A gearmotor in a robot hand winds a tendon through a worm and a bronze wheel. The wheel has 32 teeth of module 0.5, and its axis lies 11.05 mm from the worm's. Take z along the worm from the point abreast of the wheel's axis, away from the motor. The wheel's torque is 0.79 N m, or 1.13 N m for seconds, and always pushes the worm toward the motor. It must not turn the worm back when the current is off. A 3 × 8 mm thrust bearing ends at z −7.2. Through it comes the motor's tang, 1.1 mm thick, to z −5.5, giving 0.05 N m, and 870 rpm unloaded. Ball bearings lie at z −7.1 to −5.1 (4 × 8 × 2) and 6.1 to 8.1 (3 × 6 × 2). Everything enters from the motor's end through an 8 mm bore, and runs in grease. Production takes 1,500 a year.

To hold without current, the thread is single-start on a 6 mm pitch diameter. Its lead angle is 4.8°, with a tangent of 0.084, below the friction at rest of over 0.1. Running friction has to be low, so the worm is turned from 420 stainless, hardened, ground and polished. It then passes on about half of the motor's power.

The thread is 7 mm across, which goes through the 8 mm bore, and 9 mm long. Behind it the neck is 4.6 mm, just under the 4.75 mm root, so the thread runs out freely.

The journals are 4.008 and 3.008 mm, a light press in the bearings' inner rings. The rear end face pushes on the thrust bearing with up to 1.13 N m / 8.03 mm = 141 N. Across it runs a slot 1.2 mm wide and 2 mm deep, loose on the tang, so the gearmotor's shaft carries only torque.

CAD program (CadQuery, mm):

```python
"""Worm."""

import math
import cadquery as cq

AXLE_D = 3
LEAD_IN = 0.3
NOSE_L = 2.25
SLOT_W = 1.2
SLOT_L = 2
THRUST_L = 3.5
BEARING_W = 2
HUB_BORE = 4
HUB_PROUD = 0.1
BEARING_GRIP = 0.008
JOURNAL_D = AXLE_D + BEARING_GRIP
HUB_JOURNAL_D = HUB_BORE + BEARING_GRIP
MODULE = 0.5
WORM_PITCH_D = 6
WORM_L = 9
WORM_HUB_D = 4.6
LEAD_ANGLE = math.degrees(math.asin(MODULE / WORM_PITCH_D))
WORM_LEAD = math.pi * MODULE / math.cos(math.radians(LEAD_ANGLE))
MOTOR_FACE_X, WORM_BEARING_X = -12.95, 6.1
SCREW_HUB_D = 5.5

HUB_START = NOSE_L + THRUST_L  # the worm's rear end, from the motor's face
WORM_TIP_R, WORM_ROOT_R = WORM_PITCH_D / 2 + MODULE, WORM_PITCH_D / 2 - 1.25 * MODULE
FLANK = math.tan(math.radians(20))
WORM_ROOT_W = WORM_LEAD / 2 - 2.5 * MODULE * FLANK


def tang_slot(start):
    """The slot for the motor's tang, across the worm's rear end at a place on Z."""
    return (
        cq.Workplane("XY")
        .workplane(offset=start)
        .box(2 * SCREW_HUB_D, SLOT_W, SLOT_L, centered=(True, True, False))
    )


shoulder_d, shoulder = AXLE_D + 0.8, WORM_BEARING_X  # diameter, end
hub, journal, seat = WORM_HUB_D / 2, JOURNAL_D / 2, HUB_JOURNAL_D / 2
start, end = MOTOR_FACE_X + HUB_START, WORM_BEARING_X + BEARING_W
collar = start + HUB_PROUD + BEARING_W
top = WORM_ROOT_W / 2 + (WORM_TIP_R + 0.1 - WORM_ROOT_R) * FLANK

turn = (
    cq.Workplane("XZ")
    .polyline([
        (WORM_ROOT_R, -WORM_ROOT_W / 2),
        (WORM_TIP_R + 0.1, -top),
        (WORM_TIP_R + 0.1, top),
        (WORM_ROOT_R, WORM_ROOT_W / 2),
    ])
    .close()
    .sweep(cq.Wire.makeHelix(WORM_LEAD, WORM_LEAD, WORM_PITCH_D / 2), isFrenet=True)
)

worm = (
    cq.Workplane("XZ")
    .polyline([
        (0, start),
        (seat, start),
        (seat, collar),
        (hub, collar),
        (hub, -WORM_L / 2),
        (WORM_TIP_R, -WORM_L / 2),
        (WORM_TIP_R, WORM_L / 2),
        (shoulder_d / 2, WORM_L / 2),
        (shoulder_d / 2, shoulder),
        (journal, shoulder),
        (journal, end - LEAD_IN),
        (journal - LEAD_IN, end),
        (0, end),
    ])
    .close()
    .revolve(360, (0, 0), (0, 1))
    .cut(tang_slot(start))
)
for k in range(-3, 4):
    worm = worm.cut(turn.translate((0, 0, (k - 0.25) * WORM_LEAD)), clean=False)

result = worm
```
